Design the plate that closes a toy robot's foot from below and carries its wheels. The same plate serves both feet: 200,000 a year.

Origin: on the floor under the ankle; x sideways, y to the heel, z up.

- Foot: lower edge at z = 3.7 mm, 1.6 wide. Half outline (x, y), its corners rounded to 5: (7.6, -37), (13, -28.4), (15.8, -19), (16.6, -9.5), (16.6, 6), (12.8, 30.5). Each side has a notch 2 deep about y = -7.5 to 4.5, and a crease that stands out to (16.2, -19.4). Screw bosses at x = ±9.2, y = 1 end at z = 4.4, for 2.3 x 8 screws with 4.4 x 1.9 heads.
- Wheels: 10 across, at y = -17 and 14, 12.6 wide over their hubs, on loose pins of 2 x 16.
- Pawls: 1.8 trunnions, 16.4 long overall, 6.5 behind and 5 above each pin.
- The foot holds pins and trunnions down from above.

The robot weighs 2 N and gets dropped. Only the wheels may touch the floor.

Wheels, pins and pawls should drop in from above by hand, so every seat is open upward. That also lets a two-plate mould form the whole part in ABS without slides.

The plate runs from z = 0.8 to 3.7, so the wheels stand out 0.8 mm. Its 2.9 mm thickness hides the screw heads: they seat at z = 2.9 and end at 1.0. Posts rise to 4.4 to meet the foot's bosses, with 1.5 mm under each head.

Each wheel has an opening of 12.9 x 11 mm, which leaves 0.15 mm beside each end of the hub. Cheeks beside it carry slots 2.2 wide for the pin and 2.0 for the trunnions. The pin's slots are shut at x = ±8.2, so a 16 mm pin can't wander out.

The outline stands 0.3 to 0.9 mm outside the foot's, but only 0.15 mm at its creases, which hides small mismatch at the seam. Low lips at toe and heel guide the foot on.

CAD program (FreeCAD, mm):

```python
"""Sole."""

import math
import FreeCAD as App
import Part
from FreeCAD import Vector

RIB = 1.1
DRAFT = 1
SEAT_DRAFT = 0.6
PLAY = 0.2  # at each end of a wheel's pin
CLEAR_D = 2.6
WELL_D = 4.8
TUBE_D = 6.8
SCREW_SEAT = 1.5
PIN_D = 2
WHEEL_AXLE_LONG = 16
SOLE_Z = 0.8  # the wheels stand out by so much
FOOT = {3.7: [(7.6, -37), (13, -28.4), (15.8, -19), (16.6, -9.5), (16.6, 6), (12.8, 30.5)],
        7.5: [(6.8, -35.8), (12.1, -27.8), (14.4, -19), (14.5, -9.5), (14.2, 6), (12, 28.8)],
        14: [(8, -19), (10.5, -17.3), (11.9, -14.5), (12.1, -9.5), (11.6, 6), (10.3, 24.3)],
        18.6: [(6.5, -17.6), (8.2, -16.3), (9.1, -14), (9.3, -9.5), (9, 6), (7, 17.5)]}
SOLE_NOTCH = (-7.5, 4.5, 2)  # from, to, depth
WHEEL_Y = (-17, 14)
WHEEL_D = 10
PAWL_AT = (6.5, 5)
TRUNNION_D = 1.8
CHEEK_X, SOLE_SCREWS, SOLE_SEAT = (6.5, 8.2), [(s * 9.2, 1) for s in (1, -1)], 2.9
X, Y, Z = Vector(1, 0, 0), Vector(0, 1, 0), Vector(0, 0, 1)
LEFT = (Y, Z, X)
UP = (X, Y, Z)


def tan(angle):
    return math.tan(math.radians(angle))


def spot(side, u, v, w=0):
    return side[0] * u + side[1] * v + side[2] * w


def rect(u0, u1, v0, v1):
    return [(u0, v0), (u1, v0), (u1, v1), (u0, v1)]


def flipped(points):
    return [(-u, v) for u, v in reversed(points)]


def both(points):
    """A symmetric outline from its half on +u."""
    return [*points, *flipped([p for p in points if p[0]])]


def outline(side, points, w=0, r=0, inset=0):
    """A polygon at height w, moved in by inset; its corners have the radius r."""
    flat = [Vector(u, v, 0) for u, v in points]
    sense = math.copysign(1, sum(a.cross(b).z for a, b in zip(flat, flat[1:] + flat[:1])))
    bends = []
    for k, p in enumerate(flat):
        a = (p - flat[k - 1]).normalize()
        b = (flat[(k + 1) % len(flat)] - p).normalize()
        p = p + Z.cross(a + b) * (sense * inset / (1 + a.dot(b)))
        bend = [p]
        if r:
            turn = math.acos(max(-1, min(1, a.dot(b))))
            radius = max(r - inset * math.copysign(1, sense * a.cross(b).z), 0.15)
            leg = radius * math.tan(turn / 2)
            middle = p + (b - a).normalize() * (radius / math.cos(turn / 2) - radius)
            bend = [p - a * leg, middle, p + b * leg]
        bends.append([spot(side, q.x, q.y, w) for q in bend])
    edges = []
    for here, following in zip(bends, bends[1:] + bends[:1]):
        if len(here) > 1:
            edges.append(Part.Arc(*here).toShape())
        edges.append(Part.LineSegment(here[-1], following[0]).toShape())
    return Part.Wire(edges)


def slab(side, points, w0, w1, r=0, draft=DRAFT):
    """An outline drawn from w0 to w1, where it is smaller by the draft."""
    lean = abs(w1 - w0) * tan(draft)
    return Part.makeLoft([outline(side, points, w0, r), outline(side, points, w1, r, lean)], True, True)


def peg(side, at, d, w0, w1, draft=DRAFT):
    """A pin, boss or hole of diameter d at w0, drafted toward w1."""
    base, way, long = spot(side, *at, w0), side[2] * (w1 - w0), abs(w1 - w0)
    if not draft:
        return Part.makeCylinder(d / 2, long, base, way)
    return Part.makeCone(d / 2, d / 2 - long * tan(draft), long, base, way)


def mirrored(points):
    return [points, flipped(points)]


FOOT_SEAM = min(FOOT)


def notches(z0, z1, deeper=0, draft=-DRAFT):
    y0, y1, deep = SOLE_NOTCH
    x = FOOT[FOOT_SEAM][3][0] - deep - deeper
    return [slab(UP, points, z0, z1, 0.4, draft) for points in mirrored([(x, y0 + 1.2 - deeper), (x + 4, y0 - 1.2 - deeper), (x + 4, y1 + 1.2 + deeper), (x, y1 - 1.2 + deeper)])]


low, top = SOLE_Z, FOOT_SEAM
axle_z, pawl_z = WHEEL_D / 2, WHEEL_D / 2 + PAWL_AT[1]

sole = slab(UP, [(x + 0.5 * math.copysign(1, x), y + 0.7 * math.copysign(1, y)) for x, y in both(FOOT[FOOT_SEAM])], top, low, 5, 1)
sole = sole.cut(notches(top, low - 1, -0.3))
for y in WHEEL_Y:  # cheeks with open seats for axle and pawl
    seats = [(y, axle_z, PIN_D, 2.8, WHEEL_AXLE_LONG / 2 + PLAY + RIB), (y + PAWL_AT[0], pawl_z, TRUNNION_D, 2.4, CHEEK_X[1] + 0.05)]
    sole = sole.fuse([slab(UP, points, top, z + d / 2, 0, SEAT_DRAFT) for at, z, d, long, x in seats for points in mirrored(rect(CHEEK_X[0] - 0.05, x, at - long, at + long))])
    for (at, z, d, *_), end in zip(seats, (WHEEL_AXLE_LONG / 2 + PLAY, 10)):  # the axle's seats are shut at their ends
        seat = outline(LEFT, rect(at - d / 2 - 0.1, at + d / 2 + 0.1, z - d / 2 - 0.05, z + 3), -end, d / 2)
        sole = sole.cut(Part.Face(seat).extrude(X * (2 * end)))
    half = CHEEK_X[0] - 0.05
    sole = sole.cut(Part.makeBox(2 * half, 11, top - low, Vector(-half, y - 5.5, low)))
sole = sole.fuse([slab(UP, points, top, top + 1.2, 0.3, 10) for points in (rect(-4.6, 4.6, -35, -33.8), rect(-7, 7, 27, 28.2))])  # lips that locate the foot
sole = sole.fuse([peg(UP, at, TUBE_D, top, SOLE_SEAT + SCREW_SEAT) for at in SOLE_SCREWS])
sole = sole.cut([peg(UP, at, WELL_D, SOLE_SEAT, low - 1, -DRAFT) for at in SOLE_SCREWS])
sole = sole.cut([peg(UP, at, CLEAR_D, SOLE_SEAT, 6, 0) for at in SOLE_SCREWS])

result = sole.removeSplitter()
Part.show(result)
```
